- Two of these, back to back, make the rim of a small rover's wheel.
- The tyre is foam-filled and can't be let down. Its beads have a free bore of 94 mm and are 31.6 mm wide together. They want a 96 mm seat, 30 mm wide over both halves, and a shoulder of 110 mm.
- Hub: 43.94 mm pilot; a 76 mm flange, 9 mm thick, lies against one half. Four M6 screws on a circle of 62 go through both halves.
- A cap snaps into the outer half: an 88 mm opening, with barbs that spring out to 90.2 mm, 7 to 11 mm from the wheel's middle plane.
- Wheel load: up to 220 N, and 12 N m.
- Wet roads.
- 40 a year.

A filled tyre with a 94 mm bead won't go over a 110 mm shoulder, so the rim has to part in the middle. Making both halves alike gives one turned piece, in 6061-T6, instead of two.

Each half is 18 mm wide: 15 mm of bead seat, then a 3 mm shoulder. Drawn together, the halves squeeze the 31.6 mm beads into 30 mm, which grips the tyre. A 1 mm chamfer at the parting plane helps the bead on.

The web is 4 mm thick with a 44 mm bore, and leaves a pocket 14 mm deep and 88 mm wide. On the inner side the hub's flange lies in it; on the outer side the cap does. A groove of 91 mm, from 7 to 11 mm, catches the barbs and still leaves 2.5 mm under the bead. The inner half has the groove too and doesn't use it.

Seat and bore come from one chucking, the dish from the other side.

The model, in build123d:

```python
"""Rim half."""

import math
from functools import cache
from build123d import *

BEAD_D, BEAD_HALF = 96, 15  # split rim for a 200 x 50 tyre
RIM_D, RIM_HALF, RIM_WEB, RIM_INSIDE = 110, 18, 4, 88
RIM_GROOVE_D, RIM_GROOVE_Z = 91, (7, 11)  # takes the cap's barbs
WHEEL_PCD, WHEEL_SCREWS = 62, 4
HUB_D = 44
CLEARANCE = {3: 3.4, 4: 4.5, 5: 5.5, 6: 6.6, 8: 9}
ON_BASE = (Align.CENTER, Align.CENTER, Align.MIN)


def polar(pcd, count, start=0):
    return [(pcd / 2 * math.cos(a), pcd / 2 * math.sin(a)) for a in (math.radians(start + 360 * k / count) for k in range(count))]


def outline(points, plane=Plane.XY):
    with BuildSketch(plane) as sketch:
        Polygon(*points, align=None)
    return sketch.sketch


def spin(points, mode=Mode.ADD):
    """Revolves a half section of (radius, z) about z."""
    revolve(outline(points, Plane.XZ), Axis.Z, mode=mode)


def rod(d, z0, z1, mode=Mode.ADD, places=((0, 0),)):
    with Locations(*[(x, y, z0) for x, y in places]):
        Cylinder(d / 2, z1 - z0, align=ON_BASE, mode=mode)


def bore(d, z0, z1, places=((0, 0),)):
    rod(d, z0, z1, Mode.SUBTRACT, places)


def turned(section):
    outer, inner = section
    spin(outer + inner[::-1])


RIM_SECTION = ([(RIM_D / 2 - 0.5, RIM_HALF), (RIM_D / 2, RIM_HALF - 0.5), (RIM_D / 2, BEAD_HALF), (BEAD_D / 2, BEAD_HALF), (BEAD_D / 2, 1), (BEAD_D / 2 - 1, 0)],
               [(RIM_INSIDE / 2 + 1, RIM_HALF), (RIM_INSIDE / 2, RIM_HALF - 1), (RIM_INSIDE / 2, RIM_WEB), (HUB_D / 2, RIM_WEB), (HUB_D / 2, 0.5), (HUB_D / 2 + 0.5, 0)])
WHEEL_HOLES = polar(WHEEL_PCD, WHEEL_SCREWS, 45)


@cache
def make_rim_half():
    with BuildPart() as rim:
        turned(RIM_SECTION)
        bore(RIM_GROOVE_D, *RIM_GROOVE_Z)
        bore(CLEARANCE[6], 0, RIM_WEB, WHEEL_HOLES)
    return rim.part


result = make_rim_half()
```
